Suction cups wear and are unscrewed often, but the plate that carries them is ABS. Each cup therefore needs a durable thread in the plate.
- Cup: G1/8 male stem, 7 mm long, screwed in from the front until it seats on the plate.
- Plate at that point: 8 mm thick, from the cup's seat to the floor of an air runner behind.
- Front side: an O-ring of 15 mm inner diameter lies in the seat; stay inside it.
- Rear side: up to 16 mm across is free. Nothing may stand into the runner.
- Air passes through the middle to the cup.
- Pull: 100 N towards the front, plus the torque of tightening.
- It can be fitted from either side before the plate is mounted.
- Number needed: 150 a year.

Repeated screwing calls for metal, and free-cutting brass C360 turns quickly, threads cleanly and doesn't rust.

The shank is nominally Ø12. That leaves 1.1 mm of wall outside the G1/8 thread and 1.5 mm of plastic inside the O-ring. It is knurled and 0.08 mm over its hole, so it presses in and resists the tightening torque.

The cup pulls forwards, so I fit the part from behind with a flange at its rear end. The flange is Ø13.8 and 1.5 thick. It bears on a ring of 36 mm², so 100 N makes 2.7 N/mm², which ABS carries without relying on the knurl.

The length is the full 8 mm, flange included. It ends flush with the cup's seat in front and with the runner's floor behind. The 7 mm stem has thread along its whole length and stops 1 mm short of the runner. A small chamfer on the front end leads it into its hole.

CAD program (build123d, mm):

```python
"""Cup insert."""

from build123d import *

UP = (Align.CENTER, Align.CENTER, Align.MIN)
PIPE = 9.73
DOWEL_LEAD = 0.3
NEST_T = 22
RECESS_DEEP = 11
FLANGE_T, KNURL_PRESS = 1.5, 0.08  # flange's thickness, and how much the knurl is over its hole in diameter
INSERT_HOLE = 12
INSERT_FLANGE = 13.8
RUNNER_DEEP = 3
INSERT_L = NEST_T - RECESS_DEEP - RUNNER_DEEP
hole = INSERT_HOLE
flange = INSERT_FLANGE
bore = PIPE
length = INSERT_L

with BuildPart() as bush:
    Cylinder((hole + KNURL_PRESS) / 2, length, align=UP)
    chamfer(bush.edges().sort_by(Axis.Z)[-1], DOWEL_LEAD)
    Cylinder(flange / 2, FLANGE_T, align=UP)
    Hole(bore / 2)

result = bush.part
```
